On a robot's levelling links, each eye turns on a sealed spherical roller bearing, 30 x 62 x 25 mm, whose inner ring must be clamped on its pin by an M12 screw of 57 kN while the seal on the bearing's outer side is shielded from splashes and grit. Taking the inner ring's outer face as datum, the pin ends 3.5 mm below it and the eye's face, 81 mm across, stands 4.5 mm above it; the ring may be pressed on only up to 38 mm diameter, and the link may tilt by 1° without touching. Yearly need: 4,000.

One turned steel piece does both jobs, clamp and shield. The land presses on the ring from the 1 mm chamfer of its bore outward, between 32 and 38 mm: 57 kN on 330 mm² is 173 MPa. The pressure under the screw's head is far higher. The head's face may be as small as 17.2 mm, and the bore's broken edge is 14.3 mm across: on the 72 mm² between them, 57 kN is 790 MPa. C45, the steel chosen so far, bears about 700 and would yield there, which costs the screw preload. The washer must be made of 42CrMo4, quenched and tempered, which bears about 850.

- **Nose:** 29.8 mm across and 2.5 long. It centres the washer in the ring's bore and stops 1 mm short of the pin, so the screw clamps the ring and not the pin.
- **Land:** 38 mm across and 5.5 long, the most that the ring allows. It lifts the rim 1 mm clear of the eye.
- **Rim:** 80 mm across and 5 thick. It covers the 62 mm bearing with 9 mm to spare all round. With 1 mm of gap at 40 mm radius, the link can tilt 1.4° before it touches.

The bore is 13.5 mm for the M12 screw. The washer is painted, since it stays in view and in the wet, but only together with the tightened screw: paint between the clamped faces would creep and cost preload.

CAD program (CadQuery, mm):

```python
"""Cover washer. The inner ring's outer face lies at z = 32.5, and z points outward, to the screw's head."""

import cadquery as cq

CLEAR = {3: 3.4, 4: 4.5, 5: 5.5, 6: 6.6, 8: 9, 10: 11, 12: 13.5, 16: 17.5, 20: 21, 24: 28}
LINK_EYE_BORE = 30
LINK_EYE_WIDTH = 25
LINK_OFFSET = 20
LINK_COVER = 43

LINK_SEAT = LINK_OFFSET - LINK_EYE_WIDTH / 2
edge = 0.4

# A stepped ring, with its ends broken.
result = (
    cq.Workplane("XY", origin=(0, 0, 30))
    .circle((LINK_EYE_BORE - 0.2) / 2)
    .extrude(LINK_SEAT + LINK_EYE_WIDTH - 30)
    .faces(">Z")
    .workplane()
    .circle(38 / 2)
    .extrude(38 - (LINK_SEAT + LINK_EYE_WIDTH))
    .faces(">Z")
    .workplane()
    .circle(80 / 2)
    .extrude(LINK_COVER - 38)
    .faces(">Z")
    .workplane()
    .hole(CLEAR[12])
    .faces("<Z or >Z")
    .edges()
    .chamfer(edge)
)
```
